- We need 50,000 of these a year, for a few cents each. The ring seals a small brass vacuum fitting against the manifold that it screws into.
- Datum: the fitting's flat collar face, 12.8 mm across, with distances measured toward the thread's tip.
- From 0 to 2 mm the fitting has a groove of 9.1 mm diameter. Then comes a G1/8 thread, 9.73 mm outside, with its tip chamfered to 8.5 mm. The thread's roots run on into the groove, to 1.4 mm from the collar, so that the port's thread can follow.
- The manifold's seat is flat, 15.5 mm across, round a port mouth of up to 10.5 mm. It closes on the ring from the thread's side, and must reach it before those roots end.
- Tightening clamps the ring with about 1,030 N.
- It goes on over the thread by hand press and must not drop off in transit.
- Vacuum to -0.95 bar, traces of oil, +5 to +50 °C.

Two demands settle the material: the ring must stretch over a thread, then carry a hard clamp. A metal washer cannot stretch, and soft rubber would squeeze out. Moulded PA6 does both.

The bore is 9.35 mm. Passing the 9.73 mm thread stretches it by 4%, and then it sits loose in the 9.1 mm groove, unable to fall back. A bevel on one face opens the bore to 9.95 mm, at 20 degrees to the axis, so the ring centres itself on the thread and rides up.

At 1.8 mm thick it has 0.2 mm to spare in the 2 mm groove, so it snaps in behind the thread's 9.73 mm crests. The seat comes 0.2 mm into the groove to meet it, 0.4 mm before the thread's roots end and the port's thread would jam. The outside matches the 12.8 mm collar. Round the widest port mouth that leaves 42 mm², and 1,030 N presses it with 24 N/mm². Both faces are flat, and the gate goes on the rim, away from them.

The model, in build123d:

```python
"""Sealing ring. z = 0 is the face that meets the manifold's seat; z rises to the bevelled face, which bears on the collar at z = 1.8."""

from math import radians, tan
from build123d import *

SHANK_LENGTH = 6.5
COLLAR_D = 12.8  # turned face that the sealing ring bears on
SEAT = 4.7  # shank that stands beyond the ring and enters the port
RING_HEIGHT = SHANK_LENGTH - SEAT
RING_D = COLLAR_D  # both faces bear out to the rim
RING_BORE_D = 9.35  # snaps over the G1/8 thread
RING_LEAD_IN = 0.3
RING_LEAD_IN_ANGLE = 20

lead_in_length = RING_LEAD_IN / tan(radians(RING_LEAD_IN_ANGLE))
with BuildPart() as ring:
    with BuildSketch(Plane.XZ):
        Polygon((RING_BORE_D / 2, 0), (RING_D / 2, 0), (RING_D / 2, RING_HEIGHT),
                (RING_BORE_D / 2 + RING_LEAD_IN, RING_HEIGHT), (RING_BORE_D / 2, RING_HEIGHT - lead_in_length), align=None)
    revolve(axis=Axis.Z)

result = ring.part
```
